- This part closes the hatch under a spraying drone's power board (44.4 V, 65 A in hover).
- Datum: centre of the hatch on the body's flat underside, z up.
- Hatch: 104 mm square with 3 mm corner cuts.
- Foam gasket stuck round the hatch: 4 mm wide, its middle line 2.3 mm outside the edge, 3 mm thick, to be squeezed to 2 mm.
- The board's underside is at z = +6, with solder pins 1.5 mm below it.
- Open cells in the underside begin 86 mm from the centre on the diagonals. Leg fittings begin at x = ±82.
- Eight blind pilot holes for 2.9 mm tapping screws in the underside, 9 mm deep, at (±63, ±35) and (±35, ±63).
- A battery slides past below: stay above z = -15.
- Pump and radar wires pass the centre through a grommet for a 16 mm hole in a 1.5 mm panel.
- Spray and hosing from below; condensation must drain.
- 3,000 a year.

A fault on the board above could start a fire, so the cover is flame-retardant PC-ABS, injection moulded with a 2 mm wall. It is a tray 140 mm square and 7 mm deep, which stays within the battery's limit.

The corners are cut by 22 mm. The diagonal sides then lie 83 mm from the centre, short of the open cells.

The rim lies on the body. Inside it a 2 mm wide ridge stops 2 mm below the underside and so sets the gasket's squeeze by itself, however hard the screws are driven. Eight tapping screws stand outside the ridge, and their holes need no sealing. Their heads are sunk in wells.

The floor is thinned to 1.5 mm round the grommet hole. Two 6 mm square openings at y = ±46 drain the inside. Through a plain hole, a hose jet from below would splash the board's live pins, which end 9.5 mm above the floor. So each opening has a roof 2 mm above the floor, which stands on three sides and is open only toward the ridge. A jet that slants past the roof's edge then goes outward, away from the pins. A core from below forms the opening and the roof's underside, so the tool needs no slide.

The channel between ridge and rim drains through four 6 mm holes in the floor, at (±62, 0) and (0, ±62). Without them, water that creeps under the unsealed rim would stand in it up to 5 mm deep, against the gasket.

The model, in CadQuery:

```python
"""Board cover. Closes the hatch under the power board; a ridge inside the screws presses into the gasket."""

import math
import cadquery as cq

DRAFT = 1  # moulded walls
SHUT_OFF = 4  # where steel shuts on steel
RIB_R = 1
FOAM_T, FOAM_GAP = 3, 2  # closed-cell foam seals, free and squeezed
HATCH = 52  # half width of the recess for the board
COVER_W, COVER_H, COVER_SCREW = 140, 7, (63, 35)
GROMMET_HOLE, GROMMET_PANEL = 16, 1.5
DRAIN_W, DRAIN_Y = 6, 46  # square drains under the board
ROOF_H, ROOF_T = 2, 1.5  # their roofs against a hose jet: height above the floor, thickness
WEEP_D, WEEP_R = 6, 62  # drains of the channel between ridge and rim


def tan(angle):
    return math.tan(math.radians(angle))


def both_sides(half):
    """A closed outline from its right half."""
    return [*half, *((-x, y) for x, y in reversed(half) if x)]


def octagon(half_x, half_y, corner):
    return both_sides([(half_x - corner, -half_y), (half_x, corner - half_y), (half_x, half_y - corner), (half_x - corner, half_y)])


def inset(points, by):
    """The polygon with every side moved inward, counter-clockwise."""
    corners = [cq.Vector(*p) for p in points]
    if sum(a.cross(b).z for a, b in zip(corners, corners[1:] + corners[:1])) < 0:
        corners.reverse()
    normals = [cq.Vector(0, 0, 1).cross(b - a).normalized() for a, b in zip(corners, corners[1:] + corners[:1])]
    moved = [c + (m + n) * (by / (1 + m.dot(n))) for c, m, n in zip(corners, normals[-1:] + normals, normals)]
    return [(p.x, p.y) for p in moved]


def prism(points, z0, z1, draft=0, radius=0):
    """A polygon at z0, drawn to z1 and narrowing by the draft."""
    sections = []
    for z in (z0, z1):
        corners = [cq.Vector(x, y, z) for x, y in inset(points, abs(z - z0) * tan(draft))]
        section = cq.Wire.makePolygon(corners, close=True)
        if radius:
            section = section.fillet2D(radius, section.Vertices())
        sections.append(section)
    return cq.Workplane(obj=cq.Solid.makeLoft(sections, True))


def pegs(d, z0, z1, draft=0, at=((0, 0),)):
    """Round bosses or core pins of diameter d at z0, narrowing toward z1."""
    profile = [(0, z0), (d / 2, z0), (d / 2 - abs(z1 - z0) * tan(draft), z1), (0, z1)]
    peg = cq.Workplane("XZ").polyline(profile).close().revolve(360, (0, 0, 0), (0, 1, 0)).val()
    return cq.Workplane("XY").pushPoints(list(at)).eachpoint(lambda loc: peg.moved(loc))


def rounded(pocket, radius, mouth):
    """The pocket with its corners rounded, but for those round its mouth, which lies at that z. Creases under 40 degrees stay."""
    solid = pocket.solids().val()
    corners = []
    for edge in solid.Edges():
        middle = edge.positionAt(0.5)
        if edge.Length() <= 0.1 or abs(middle.z - mouth) <= 0.1:
            continue
        n = [face.normalAt(middle) for face in edge.ancestors(solid, "Face").Faces()]
        if math.degrees(n[0].getAngle(n[-1])) > 40 and not solid.isInside(middle + (n[0] - n[-1]).normalized() * 0.05):
            corners.append(edge)
    return pocket.newObject(corners).fillet(radius)


QUARTERS = [(1, 1), (-1, 1), (-1, -1), (1, -1)]
COVER_SEATS = [(a * x, b * y) for a, b in QUARTERS for x, y in (COVER_SCREW, COVER_SCREW[::-1])]
HATCH_OUTLINE = octagon(HATCH, HATCH, 3)
HATCH_SEAL = inset(HATCH_OUTLINE, -2.3)  # middle line of the gasket and of the cover's ridge

outline, wall = octagon(COVER_W / 2, COVER_W / 2, 22), 2
ridge = prism(inset(HATCH_SEAL, -1), -FOAM_GAP, 1 - COVER_H, -DRAFT, radius=4).cut(
    prism(inset(HATCH_SEAL, 1), 0, -COVER_H, DRAFT, radius=2)
)
room = (
    prism(inset(outline, wall), 0, wall - COVER_H, DRAFT, radius=4)
    .cut(ridge)
    .cut(pegs(11, 0, 1 - COVER_H, -DRAFT, COVER_SEATS))
)
cover = (
    prism(outline, 0, -COVER_H, DRAFT, radius=6)
    .faces("<Z").edges().fillet(RIB_R + wall)
    .cut(rounded(room, RIB_R, 0))
    .cut(pegs(7, -wall, -COVER_H - 1, -DRAFT, COVER_SEATS))
    .cut(pegs(3.2, 1, -wall - 1, at=COVER_SEATS))
    .cut(pegs(GROMMET_HOLE, 0, -COVER_H - 1))
    .cut(pegs(GROMMET_HOLE + 8, GROMMET_PANEL - COVER_H, 0, -20))
    .cut(pegs(WEEP_D, -FOAM_T, -COVER_H - 1, at=[(WEEP_R, 0), (0, WEEP_R), (-WEEP_R, 0), (0, -WEEP_R)]))
)
under = wall - COVER_H + ROOF_H  # the underside of the roofs
for side in (1, -1):  # each roof is open toward the ridge only
    inner, outer = side * (DRAIN_Y - DRAIN_W / 2), side * (DRAIN_Y + DRAIN_W / 2)
    roof = both_sides([(DRAIN_W / 2 + ROOF_T, inner - side * ROOF_T), (DRAIN_W / 2 + ROOF_T, outer)])
    drain = both_sides([(DRAIN_W / 2, inner), (DRAIN_W / 2, outer)])
    cover = cover.union(prism(roof, under - ROOF_H - 1, under + ROOF_T, DRAFT))
    cover = cover.cut(prism(drain, under, -COVER_H - 1, -SHUT_OFF))

result = cover
```
